Under a robot's tool flange hangs a sack gripper; this part connects them. Positions are from the flange's axis.

- Flange: six M10 threads on a 160 mm circle, the first on x, and a 10 mm dowel on the same circle at 30°.
- Gripper frame: two spacer bars, 30 mm wide and 240 mm long, centred at x = ±128, held by M6 screws at y = ±70 and ±106.
- Two hold-down cylinders bolt up from below, with M6 threads at (±16, ±111).
- A rotary union's rotor, 54 mm round with two flats 44 mm apart, comes down on the axis and must be turned by this part.
- Load: 120 kg hangs from the flange, with 2.5 times its weight in hard stops.
- 200 a year; every gram counts against payload.

Since its mass comes off the payload, the plate is 6061-T6, milled from 12 mm stock. It measures 286 × 244 mm, so it covers both spacer bars to their outer edges.

A hard stop loads each side with 120 × 9.81 × 2.5 / 2 = 1,470 N, 48 mm outside the nearest flange screw but 88 mm outside the other two on that side. If those two carried it alone, that would be 129 N m. At x = ±16 the slot and the counterbores leave 157 mm of full width, so the modulus is 3,770 mm³ and the stress 34 MPa, an eighth of the alloy's yield strength of 276 MPa.

The slot in the middle is 44.8 mm wide and 66 mm long. Its sides turn the union by its flats with 0.4 mm of play each, and the round sides between the flats have 6 mm of room at each end.

Flange holes are 11 mm, with one reamed to 10 mm for the dowel. There is no centring spigot, so the screws' clearance limits how truly the gripper sits, which is close enough for sacks. The cylinders' screw heads sink into 7 mm counterbores.

The part in CadQuery (millimetres):

```python
"""Adapter plate."""

import math
import cadquery as cq

SIDES = (-1, 1)
CLEARANCE = {3: 3.4, 4: 4.5, 5: 5.5, 6: 6.6, 8: 9, 10: 11, 12: 13.5, 16: 17.5, 20: 22, 24: 25}


def polar(r, angle):
    return r * math.cos(math.radians(angle)), r * math.sin(math.radians(angle))


FLANGE_CIRCLE = 160
FLANGE_PIN = polar(FLANGE_CIRCLE / 2, 30)
UNION_FLATS = 44
BEAM_X = 128
BEAM_W = 30
BEAM_FACE = BEAM_X + BEAM_W / 2
ADAPTER_W, ADAPTER_T, FRAME_SCREWS = 244, 12, (-106, -70, 70, 106)
PRESS_Y = 120
PRESS_SCREWS = [(x, PRESS_Y - 9) for x in (-16, 16)]
ADAPTER_SUNK = [(side * x, side * y) for side in SIDES for x, y in PRESS_SCREWS]


def make_adapter_plate():
    slot = (  # for the rotary union
        cq.Workplane("XY")
        .rect(UNION_FLATS + 0.8, 66)
        .extrude(-ADAPTER_T)
        .edges("|Z")
        .fillet(10)
    )
    return (
        cq.Workplane("XY")
        .rect(2 * BEAM_FACE, ADAPTER_W)
        .extrude(-ADAPTER_T)
        .edges("|Z")
        .fillet(4)
        .cut(slot)
        .faces(">Z")
        .workplane(origin=(0, 0, 0))
        .pushPoints(ADAPTER_SUNK)
        .cboreHole(CLEARANCE[6], 11, 7)
        .polarArray(FLANGE_CIRCLE / 2, 0, 360, 6)
        .hole(CLEARANCE[10])
        .pushPoints([FLANGE_PIN])
        .hole(10)
        .pushPoints([(side * BEAM_X, y) for side in SIDES for y in FRAME_SCREWS])
        .hole(CLEARANCE[6])
    )


result = make_adapter_plate()
```
